Two circuit boards ride on the turning deck of a robot arm and need a box against splashes and knocks. Take the datum on the deck, below the middle of the lid's joint face: x across, y inward from that face, z up.

- Deck: flat, with M8 threads at (x, y) = (80, 28), (30, 28) and (−50, 50).
- Lid: 260 × 206, centred at z 104, with eight M5 screws at x 0 and ±121, z 10, 104 and 198, none in the centre. It carries one board.
- Other board: on six M3 standoffs whose feet stand at y 110, at x 0 and ±80, z 28 and 108.
- Cables: they enter opposite the lid through a 32 mm grommet at x 10, z 160. An M8 post for a cable clamp stands on the same side at x 60, z 42.

Stay within y 130 and z 230. The deck swings at 100°/s. Yearly need: 200.

The box needs firm threads at its mouth and in its back, a flat joint for the lid and a flat sole. Folded sheet would need nuts or inserts at every thread. At 200 a year a sand casting in A356 gives the metal where the threads are, and needs no die.

It is cast with its mouth up. The outside narrows by 2.5 mm a side toward the back, so that the pattern draws. Only mouth and sole are milled.

The walls are 7 mm at the mouth. The back is 10 mm, which gives the M8 clamp post and the M3 standoffs enough thread in plain through holes. The floor is 8 mm under the deck screws. Inside corners of 32 mm radius leave solid metal for the lid's corner screws, and four short bosses carry the middle ones. The box is 120 mm deep and 208 mm high.

The model, in CadQuery:

```python
"""Board housing. The brief's datum lies at (60, 250, 420) here; the brief's x and y run toward -x and -y, and z is up in both."""

import cadquery as cq

STOCK = 4  # on the machined faces of castings


def oblong(length, width, r):
    return cq.Sketch().rect(length, width).vertices().fillet(r)


def drafted(at, length, width, r, height, growth):
    """A body lofted toward -y from an outline about `at` to the same outline grown all round."""
    end = oblong(length + 2 * growth, width + 2 * growth, r + growth)
    return (
        cq.Workplane("XZ", origin=at)
        .placeSketch(oblong(length, width, r), end.moved(cq.Location(cq.Vector(0, 0, height))))
        .loft(ruled=True)
    )


DECK_Z = 235 + 185
BOARD_BOX_X, BOARD_BOX_Y, BOARD_BOX_TOP, BOARD_BOX_WALL = (-70, 190), (130, 250), 628, 7
BOARD_BOX_MIDDLE = (sum(BOARD_BOX_X) / 2, (DECK_Z + BOARD_BOX_TOP) / 2)
BOARD_BOX_SEAMS = [(-58, 178, 607, 611), (48, 52, 430, 556), (99, 103, 430, 604)]
STANDOFF_H = 10
MEASURE_BOARD = (170, 90)
BOARD_MARGIN = 5
BOARD_WALL_Y = BOARD_BOX_Y[0] + 10
LID_SIZE = (BOARD_BOX_X[1] - BOARD_BOX_X[0], BOARD_BOX_TOP - DECK_Z - 2)
LID_X, LID_Y = LID_SIZE[0] / 2 - 9, LID_SIZE[1] / 2 - 9
LID_BOLTS = [(a * LID_X, b * LID_Y) for a in (-1, 0, 1) for b in (-1, 0, 1) if a or b]
BOARD_BOX_BOLTS = [(-20, 222), (30, 222), (110, 200)]

LID_ORIGIN = (BOARD_BOX_MIDDLE[0], BOARD_BOX_Y[1], BOARD_BOX_MIDDLE[1])

# board housing skin
length = BOARD_BOX_X[1] - BOARD_BOX_X[0]
bottom = DECK_Z - 6
housing = drafted(
    (BOARD_BOX_MIDDLE[0], BOARD_BOX_Y[1] + STOCK, (bottom + BOARD_BOX_TOP) / 2),
    length, BOARD_BOX_TOP - bottom, 12,
    BOARD_BOX_Y[1] + STOCK - BOARD_BOX_Y[0], -2.5,
).faces("<Y").edges().fillet(5)

for x0, x1, z0, z1 in BOARD_BOX_SEAMS:
    housing = housing.cut(
        drafted(
            ((x0 + x1) / 2, BOARD_BOX_Y[0] + 1, (z0 + z1) / 2),
            x1 - x0 - 1.2, z1 - z0 - 1.2, 0.9, 2, 1.2,
        )
    )

# lid face and sole
housing = housing.intersect(
    cq.Workplane("XY", origin=(-90, BOARD_BOX_Y[1] - 160, DECK_Z)).box(300, 160, 250, centered=False)
)

# board housing room, with posts for the middle lid bolts
floor, ceiling = DECK_Z + BOARD_BOX_WALL + 1, BOARD_BOX_TOP - BOARD_BOX_WALL
room = (
    cq.Workplane("XZ", origin=(BOARD_BOX_MIDDLE[0], BOARD_BOX_Y[1], (floor + ceiling) / 2))
    .placeSketch(oblong(length - 2 * BOARD_BOX_WALL, ceiling - floor, 32))
    .extrude(BOARD_BOX_Y[1] - BOARD_WALL_Y)
    .faces("<Y").edges().fillet(4)
)
side_posts = (
    cq.Workplane("XZ", origin=LID_ORIGIN)
    .pushPoints([(-1.5 * LID_X, 0), (1.5 * LID_X, 0)])
    .slot2D(LID_X + 18, 18)
    .extrude(18)
)
end_posts = (
    cq.Workplane("XZ", origin=LID_ORIGIN)
    .pushPoints([(0, -1.5 * LID_Y), (0, 1.5 * LID_Y)])
    .slot2D(LID_Y + 18, 18, 90)
    .extrude(18)
)
housing = housing.cut(room.cut(side_posts).cut(end_posts))

# screw holes in the sole
housing = housing.cut(
    cq.Workplane("XY", origin=(0, 0, DECK_Z))
    .pushPoints(BOARD_BOX_BOLTS)
    .circle(9 / 2)
    .extrude(BOARD_BOX_WALL + 1)
)

# lid threads M5, with their tap drill
for d, depth in ((5, 12), (4.2, 13.6)):
    housing = housing.cut(
        cq.Workplane("XZ", origin=LID_ORIGIN).pushPoints(LID_BOLTS).circle(d / 2).extrude(depth)
    )

# standoff threads M3
housing = housing.cut(
    cq.Workplane("XZ", origin=(BOARD_BOX_MIDDLE[0], BOARD_WALL_Y, 488))
    .rarray(MEASURE_BOARD[0] / 2 - BOARD_MARGIN, MEASURE_BOARD[1] - 2 * BOARD_MARGIN, 3, 2)
    .circle(3 / 2)
    .extrude(10)
)

# cable entry and clamp post thread M8
for x, z, d in ((50, 580, 32), (0, 462, 8)):
    housing = housing.cut(
        cq.Workplane("XZ", origin=(x, BOARD_WALL_Y, z)).circle(d / 2).extrude(10)
    )

result = housing
```
